Design the block that shows when a robot's base joint is at zero.

- It sits on the rim of the turning part. Datum: a point on a flat, upright seat, 60 mm wide, that reaches 29 mm above and below the datum. The iron behind is at least 24 mm thick and may be drilled.
- At zero, a gauge pin of 8 mm is dropped through the block into a hole of the fixed base. That hole is upright, 16 mm out from the seat and on its centreline. Its mouth lies 38 mm below the datum.
- The block must pass over the base without touching as the joint turns.
- Load: the pin's weight and knocks from tools. The block must not shift, or the zero is lost.
- Chips and dust all round.
- 200 a year.

What matters is that the hole never moves, so the block is solid: S235 plate 50 mm thick, plasma-cut to its outline and then milled on the seat. It stands 56 mm high and 76 mm out, with a slanted lower corner at its outer end.

The gauge hole is reamed to 8 mm right through the height, 16 mm from the seat. A guide 56 mm long keeps the pin upright. The underside lies 28 mm below the datum, 10 mm above the base.

Two M8 screws come in from the outer end. Their counterbores are 52 mm deep, leaving 24 mm under the heads, so screws of 40 mm reach 16 mm into the rim. They sit 14 mm to either side and clear the gauge hole by 5.5 mm. Two 6 mm pin holes above them fix the place, since the screws have play in their holes.

The part in FreeCAD (millimetres):

```python
"""Zero block. At the zero of axis 1, a gauge pin drops through it into the lug of the base.

Here x points out from the seat, y is up and z runs across the block; the brief's datum is at (0, 0, 25).
"""

import FreeCAD as App
import Part
from FreeCAD import Vector

CLEAR = {3: 3.4, 4: 4.5, 5: 5.5, 6: 6.6, 8: 9, 10: 11, 12: 13.5, 16: 17.5, 20: 22, 24: 25}
SCREW_HEAD = {3: (5.5, 2.5), 4: (7, 3), 5: (8.5, 4), 6: (10, 5), 8: (13, 6), 10: (16, 8), 12: (18, 10), 16: (24, 14), 20: (30, 17), 24: (36, 19)}  # ISO 4762: across, key
POINT = 0.3  # length of a drill's point, in diameters


def cleared(spots, way, size, depth, sink=0):
    """Clearance holes through a wall, counterbored if sink is given."""
    cutters = []
    for spot in spots:
        cutter = Part.makeCylinder(CLEAR[size] / 2, depth + 2, spot - way, way)
        if sink:
            across = SCREW_HEAD[size][0] + (2 if size < 16 else 4)
            cutter = cutter.fuse(Part.makeCylinder(across / 2, sink + 1, spot - way, way))
        cutters.append(cutter)
    return cutters


def reamed(spots, way, d, depth):
    """Reamed holes that end in the point of the smaller drill."""
    core = d - (0.2 if d < 12 else 0.5)
    cutters = []
    for spot in spots:
        bore = Part.makeCylinder(d / 2, depth + 1, spot - way, way)
        point = Part.makeCone(core / 2, 0, POINT * core, spot + way * depth, way)
        cutters.append(bore.fuse(point))
    return cutters


GAUGE_D = 8


def zero_hole(spot, way, depth):
    """The hole for the gauge pin; at zero it is in line with the hole in the base."""
    return reamed([spot], way, GAUGE_D, depth)


ZERO_1_R = 492
RIM_R = 468
MARK_W = 50
MARK_H = 56
MARK_L = 76
MARK_SPOTS = [(-14, 0), (14, 0)]
MARK_DOWELS = [(-14, 17), (14, 17)]
MARK_OUTLINE = [(0, -MARK_H / 2), (MARK_L - 30, -MARK_H / 2), (MARK_L, -8), (MARK_L, MARK_H / 2), (0, MARK_H / 2)]
MARK_HOLES = cleared([Vector(MARK_L, y, MARK_W / 2 + z) for z, y in MARK_SPOTS], Vector(-1, 0, 0), 8, MARK_L, MARK_L - 24)
MARK_PIN_HOLES = reamed([Vector(0, y, MARK_W / 2 + z) for z, y in MARK_DOWELS], Vector(1, 0, 0), 6, 13)
MARK_PIN_HOLES += zero_hole(Vector(ZERO_1_R - RIM_R - 8, MARK_H / 2, MARK_W / 2), Vector(0, -1, 0), depth=MARK_H + 2)

corners = [Vector(x, y, 0) for x, y in MARK_OUTLINE]
piece = Part.Face(Part.makePolygon(corners + corners[:1])).extrude(Vector(0, 0, MARK_W))

# the two upright edges of the outer end
outer = [e for e in piece.Edges if e.BoundBox.XMin > MARK_L - 0.01 and e.BoundBox.ZLength > 1]
piece = piece.makeFillet(4, outer)

for cutter in MARK_HOLES + MARK_PIN_HOLES:
    piece = piece.cut(cutter)

result = piece
Part.show(result)
```
